- Base plate of an indoor robot, inside a 460 mm circle; 30 a year.
- Datum: mast axis, (x, y) in mm.
- Wheels, 127 diameter, at 0/120/240°: axles 20.5 below the underside, hub flanges from radius 150, treads to 183. Drive saddles below, radius 112 to 146: M4 at radius 118 and 136, ±19 across; outer heads flush.
- Posts, 20 square: M5, radius 185, 60/180/300°.
- Mast socket: 34 spigot, M4 at (0, ±23).
- 16 wide tape slants through near (0, −90).
- Reel rail: M5 (0, −116), (0, −152).
- Tether eyes: a tab below, M5 (−151, −80), 100 N; a bracket on the rail's outer end, lying over (6, −171), 95 N upward.
- Feeder below: M3 (18, −44), (18, −14), (18, 14), (0, 41).
- M3: tray x 68/130, y −36/56; converter (−144, −50), (−100, −50); charge box (123.5, 139.4), (111, 126.4).
- Computer: M2.5, x 24.5/82.5, y −97.5/−48.5.
- Plugs need 20 holes: (32, 52), (−63, 0), (44, −25).
- Customers add M3 and M5 kit.
- Worst wheel load: 190 N.

Everything here bolts to one plane, so a flat sheet does the job with no bends. It is 3 mm 5052-H32, laser cut, then countersunk for the flush M4 heads.

The worst wheel load bends the plate at the saddle's inner end: 190 × (183 − 112) = 13,500 N mm. If 100 mm of width shares it, that is 13,500 / 150 = 90 MPa, about half of yield.

The disc is 390 mm across, so its edge reaches the outer faces of the posts. Three notches start 146.5 mm out, 3.5 mm short of the hub flanges. They are 144 mm wide, which leaves about 12 mm each side of a wheel where it passes the deck.

The centre hole is 34.3 mm and locates the mast's spigot. A 20 × 16 mm window passes the slanting tape. For added kit there are three curved slots and six groups of four 3.2 mm holes round an M5 hole. Four of those M5 holes are free: the tether tab takes the one at (−151, −80), and the bracket on the rail's end covers the one at (6, −171).

The curved slot next to the charge box is shorter than the other two. The box's hole at (111, 126.4) lies 168.2 mm out, and the slot spans 167 to 171. At full length its arc would start at 47° and run into the hole, and the nut, 5.5 mm across flats, would bear on the inner side only. The arc starts at 52° instead, which leaves about 6 mm of metal between the two.

CAD program (CadQuery, mm):

```python
"""Bottom deck."""

from math import cos, hypot, radians, sin
import cadquery as cq

M3_CLEAR = 3.4
M4_CLEAR = 4.5
M5_CLEAR = 5.5
DECK_R, DECK_T = 195, 3
WHEEL_ANGLES, POST_ANGLES = (0, 120, 240), (60, 180, 300)
LOWER_POST_R = 185
NOTCH_X = 146.5
NOTCH_CORNER = 5
BOTTOM_NOTCH_W = 144
ARC_SLOT_R, ARC_SLOT_ANGLE, ARC_SLOT_W = 169, 26, 4
SHORT_SLOT_ANGLE, SHORT_SLOT_MIDDLE = 21, 62.5  # from 52 to 73 degrees, clear of the charge box's inner screw
GROUP_R, GROUP_ANGLE, GROUP_PITCH, SPARE_D = 171, 28, (18, 16), 3.2  # spare holes for sensors, each side of each post
GROUP_ANGLES = [a + side * GROUP_ANGLE for a in POST_ANGLES for side in (-1, 1)]
MOTOR_WAYS = [(32, 52), (-63, 0), (44, -25)]
WAY_D = 20
RAIL_SCREW_Y = (-152, -116)
MOTOR_X = 141
BRACKET_SCREWS = [(x, y) for x in (-23, -5) for y in (-19, 19)]  # from the motor's face; the pair next to the wheel lies flush
SUNK_D = 9.2
EAR_R = 23
SOCKET_D = 34
TAPE_WAY_Y = -87
TAPE_WAY = (20, 16)
SPRING_Y = 41
PLATE_X = 15
PLATE_T = 6
PLATE_SCREW_Y = (-44, -14, 14)
COMPUTER_AT = (21, -101)
COMPUTER_HOLES = [(x, y) for x in (3.5, 61.5) for y in (3.5, 52.5)]  # 58 x 49
TRAY_POSTS = [(x, y) for x in (68, 130) for y in (-36, 56)]
CONVERTER_AT = (-122, -50)
CONVERTER_EAR = 22
BOX_R = 177
BOX_ANGLE = 46
BOX_SCREW = (9, 8)


def polar(r, angle):
    return (r * cos(radians(angle)), r * sin(radians(angle)))


def turned(point, angle):
    (c, s), (x, y) = polar(1, angle), point
    return (x * c - y * s, x * s + y * c)


def shifted(points, by):
    return [(x + by[0], y + by[1]) for x, y in points]


def arc_slots(radius, angle, width, middles):
    slots = cq.Workplane("XY")
    inner, outer = radius - width / 2, radius + width / 2
    for middle in middles:
        start, end = middle - angle / 2, middle + angle / 2
        slots = (
            slots.moveTo(*polar(outer, start))
            .threePointArc(polar(outer, middle), polar(outer, end))
            .threePointArc(turned((radius, width / 2), end), polar(inner, end))
            .threePointArc(polar(inner, middle), polar(inner, start))
            .threePointArc(turned((radius, -width / 2), start), polar(outer, start))
            .close()
        )
    return slots.extrude(DECK_T)


def deck_blank(notch):
    """The blank: rim, curved slots, spare holes and post holes, and wheel notches of the width given."""
    blank = cq.Workplane("XY").circle(DECK_R).extrude(DECK_T)
    wheel_notch = (
        cq.Workplane("XY")
        .box(DECK_R, notch, DECK_T, centered=(False, True, False))
        .edges("|Z")
        .fillet(NOTCH_CORNER)
        .translate((NOTCH_X, 0, 0))
    )
    for angle in WHEEL_ANGLES:
        blank = blank.cut(wheel_notch.rotate((0, 0, 0), (0, 0, 1), angle))
    blank = (
        blank.edges("|Z")
        .filter(lambda e: abs(hypot(e.Center().x, e.Center().y) - DECK_R) < 0.01)
        .fillet(1.5)
    )
    blank = blank.cut(arc_slots(ARC_SLOT_R, SHORT_SLOT_ANGLE, ARC_SLOT_W, [SHORT_SLOT_MIDDLE]))
    blank = blank.cut(arc_slots(ARC_SLOT_R, ARC_SLOT_ANGLE, ARC_SLOT_W, POST_ANGLES[1:]))
    return (
        blank.faces(">Z")
        .workplane(origin=(0, 0, 0))
        .pushPoints(SPARE_HOLES)
        .hole(SPARE_D)
        .pushPoints([polar(LOWER_POST_R, a) for a in POST_ANGLES])
        .hole(M5_CLEAR)
    )


SPARE_HOLES = [
    turned((GROUP_R + i * GROUP_PITCH[0] / 2, j * GROUP_PITCH[1] / 2), a)
    for a in GROUP_ANGLES
    for i in (-1, 1)
    for j in (-1, 1)
]
BRACKET_BOLTS, SUNK_BOLTS = ([turned((MOTOR_X + x, y), a) for a in WHEEL_ANGLES for x, y in pair] for pair in (BRACKET_SCREWS[:2], BRACKET_SCREWS[2:]))
COMPUTER_BOLTS = shifted(COMPUTER_HOLES, COMPUTER_AT)
CONVERTER_BOLTS = shifted([(-CONVERTER_EAR, 0), (CONVERTER_EAR, 0)], CONVERTER_AT)
BOX_HOLES = [(side * BOX_SCREW[0], BOX_SCREW[1]) for side in (-1, 1)]
BOX_BOLTS = [turned((BOX_R + x, y), BOX_ANGLE) for x, y in BOX_HOLES]
SOCKET_BOLTS = [(0, -EAR_R), (0, EAR_R)]
PLATE_BOLTS = [(PLATE_X + PLATE_T / 2, y) for y in PLATE_SCREW_Y]

tape_way = (
    cq.Workplane("XY", origin=(0, TAPE_WAY_Y, 0))
    .rect(*TAPE_WAY)
    .extrude(DECK_T)
    .edges("|Z")
    .fillet(2)
)

deck = (
    deck_blank(BOTTOM_NOTCH_W)
    .faces(">Z")
    .workplane(origin=(0, 0, 0))
    .pushPoints([polar(GROUP_R, a) for a in GROUP_ANGLES] + [(0, y) for y in RAIL_SCREW_Y])
    .hole(M5_CLEAR)
    .pushPoints(BRACKET_BOLTS + SOCKET_BOLTS)
    .hole(M4_CLEAR)
    .pushPoints(SUNK_BOLTS)
    .cskHole(M4_CLEAR, SUNK_D, 90)
    .pushPoints(TRAY_POSTS + CONVERTER_BOLTS + BOX_BOLTS + PLATE_BOLTS + [(0, SPRING_Y)])
    .hole(M3_CLEAR)
    .pushPoints(COMPUTER_BOLTS)
    .hole(3)
    .pushPoints(MOTOR_WAYS)
    .hole(WAY_D)
    .pushPoints([(0, 0)])
    .hole(SOCKET_D + 2 * 0.15)
    .cut(tape_way)
)

result = deck
```
